- The job: roof of a small quadcopter and seat for its 100 g battery, which is strapped on at y = −7 mm.
- Datum: centre of the four rotors, nose toward −y.
- Rests on four posts, 4 mm across, at (±9, −28.5) and (±8, 37), each with an M2 screw from above.
- Holds down two upright camera plates, 1.5 mm thick, by tabs 3.6 mm long at (±7.75, −35.4). The camera between them looks up to 40° upward.
- Two battery leads, 2.3 mm thick, rise side by side at the tail, near y = 38.
- Propeller discs, 63 mm across, are centred at (±46, ±37).
- Pull-outs press the battery down with 8 N.
- Yearly need: 2,000. Dry outdoor use with frequent crashes.

The battery's 8 N sits between posts 65.5 mm apart, a moment of 8 × 21.5 × 44 / 65.5 = 116 N·mm. I use 1.5 mm aluminium 7075-T6, routed and anodised. At the battery the plate is 19.4 mm wide less two 4 mm slots; the 11.4 mm left sees about 30 MPa, far below yield. The slots take out weight where strength is spare.

The discs come within 14.5 mm of the centre line, so the plate stays narrow and swells only at the nose, to 10.6 mm a side, and around its screws: 11.7 mm a side at the front posts and 11.2 mm at the rear.

Even at 40° the lens stands 2.6 mm ahead of the nose, so its view upward is free; the nose is cut back between the camera plates to save weight, and the camera can swing further up. A notch in the tail, about 9 mm wide where they pass, takes both battery leads. The tab slots are 0.05 mm wider than the tabs. The whole outline, notch included, and the four 4 mm slots have a 0.3 mm chamfer on both faces: above, where hands touch, and below, where the battery's strap pulls round the rim and where the two leads can rub in the notch. A sharp lower rim could cut the strap, or bare a lead against the metal, so the plate is turned over for a second set-up.

CAD program (CadQuery, mm):

```python
"""Top plate."""

import cadquery as cq

M2_CLEAR = 2.2
TOP_T = 1.5
EDGE_BREAK, CHAMFERED = 0.3, 30  # the plates' chamfer, and the shortest rim that has it
FRONT_POST, REAR_POST = (9, -28.5), (8, 37)
POSTS = [(side * x, y) for x, y in (FRONT_POST, REAR_POST) for side in (1, -1)]
NOSE_X, NOSE_Y, SCALLOP_X, SCALLOP_Y = 10.6, -41, 6, -35.5
TAIL_R = 3.2
TOP_X, TOP_LOBE_R, TOP_NOTCH = 9.7, 2.7, (4, 34.5)
TOP_SLOTS = [(4, -9.3, 13.5, 4), (4, 11.3, 13.5, 4), (5.8, 26.5, 8.5, 2.3), (3, -25, 4.8, 2)]  # x, y, length, width
CAMERA_W, SIDE_T = 14, 1.5  # takes a 14 mm nano camera
TAB_Y = -35.4
TAB_L = 3.6
TAB_PLAY = 0.05


def rounded(corners, thickness):
    """A plate through the corners (x, y, radius)."""
    body = cq.Workplane("XY").polyline([c[:2] for c in corners]).close().extrude(thickness)
    for x, y, radius in corners:
        body = body.edges(cq.selectors.NearestToPointSelector((x, y, thickness / 2))).fillet(radius)
    return body


def flipped(corners, x=1, y=1):
    """The mirror image of a run of corners, in reverse order."""
    return [(x * a, y * b, r) for a, b, r in reversed(corners)]


SIDE_X = (CAMERA_W + SIDE_T) / 2


def nose():
    """Corners of the nose, from the centre line outward."""
    return [(SCALLOP_X - 1.5, SCALLOP_Y, 4), (SCALLOP_X, NOSE_Y, 0.8), (NOSE_X, NOSE_Y, 1.5)]


(fx, fy), (rx, ry) = FRONT_POST, REAR_POST
half = nose() + [(NOSE_X, fy - 3.5, 2), (fx + TOP_LOBE_R, fy - 1.7, 2.5), (fx + TOP_LOBE_R, fy + 1.7, 2.5), (TOP_X, fy + 4, 2),
                 (TOP_X, ry - 4, 2), (rx + TAIL_R, ry - 2, 3), (rx + TAIL_R, ry + TAIL_R, 3), (TOP_NOTCH[0] + 1.5, ry + TAIL_R, 2.5), (*TOP_NOTCH, 3)]
plate = rounded(half + flipped(half, x=-1), TOP_T)
for x, y, length, width in TOP_SLOTS:
    slots = cq.Workplane("XY").pushPoints([(x, y), (-x, y)]).slot2D(length, width, 90).extrude(TOP_T)
    plate = plate.cut(slots)

posts = cq.Workplane("XY").pushPoints(POSTS).circle(M2_CLEAR / 2).extrude(TOP_T)

# For the camera plates' tabs. The round ends meet the tabs' chamfered corners.
tab_slots = (
    cq.Workplane("XY")
    .pushPoints([(SIDE_X, TAB_Y), (-SIDE_X, TAB_Y)])
    .slot2D(TAB_L + 0.6 + TAB_PLAY, SIDE_T + TAB_PLAY, 90)
    .extrude(TOP_T)
)

plate = plate.cut(posts).cut(tab_slots)
plate = (
    plate.faces("<Z or >Z")
    .wires()
    .filter(lambda wire: wire.Length() > CHAMFERED)
    .edges()
    .chamfer(EDGE_BREAK)  # below too, where the battery's strap and leads touch
)

result = plate
```
